- Holds one end of a bumper's spring strip on a sheet panel.
- Datum: the end of the strip, x along it.
- Strip: hard stainless, 0.4 mm thick and 25 mm wide, with 4.5 mm holes at x 7 and 19 on its middle line. From x 26 on it must be free to lift and roll.
- Panel: 2 mm aluminium, with matching 4.5 mm holes. Screws can be turned from behind it only.
- A bumper stop lands on the strip from x 38 on.
- Load: at most 100 N from the spring, over and over, partly peeling the strip off the panel.
- Indoors, with wet mopping. Six in each robot, 12 a year.

With no access to the front, the clamp itself must be the nut. A plain bar with two M4 threads serves: the screws come through panel and strip from behind and draw the bar down.

It is 4 mm thick, which gives each screw more than five threads, and stiff enough to press the thin strip between the holes as well. It covers the strip's full 25 mm width and ends at x 26, where the strip begins to roll, so the edge of the clamped length is well defined. That also leaves 12 mm to the landing of the stop.

I choose 304 stainless. Its threads stand the repeated pull, and it does not corrode against the stainless strip. The blank is laser-cut with 2 mm corners, then drilled and tapped in a jig.

The strip bends up against the lower edge at x 26 each time it peels, and a sharp edge as the laser leaves it could notch the strip, which would crack there. The bar fits either way round and either face down, so the rims of both faces are rounded to 0.5 mm all round. The flat that grips the strip thus ends at x 25.5, and the strip lifts over the radius. A corner-rounding cutter makes the rims after tapping, and both faces are then freed of burrs.

CAD program (CadQuery, mm):

```python
"""Spring clamp. The end of the strip, the brief's datum, lies at x = 102 here; z = 0 is the panel's face, with the strip between it and the clamp."""

import cadquery as cq

BUMPER_H = 25
SPRING_T = 0.4
SPRING_FOOT = (102, 128)
SPRING_SCREW_X = (109, 121)
CLAMP_T = 4
CLAMP_EDGE = 0.5  # radius of both rims, for the strip bends up against one

clamp = (
    cq.Workplane("XY", origin=(sum(SPRING_FOOT) / 2, 0, SPRING_T))
    .rect(SPRING_FOOT[1] - SPRING_FOOT[0], BUMPER_H)
    .extrude(CLAMP_T)
    .edges("|Z")
    .fillet(2)
    .faces("|Z")
    .edges()
    .fillet(CLAMP_EDGE)
    .faces(">Z")
    .workplane(origin=(0, 0, 0))
    .pushPoints([(x, 0) for x in SPRING_SCREW_X])
    .hole(4)
)

result = clamp
```
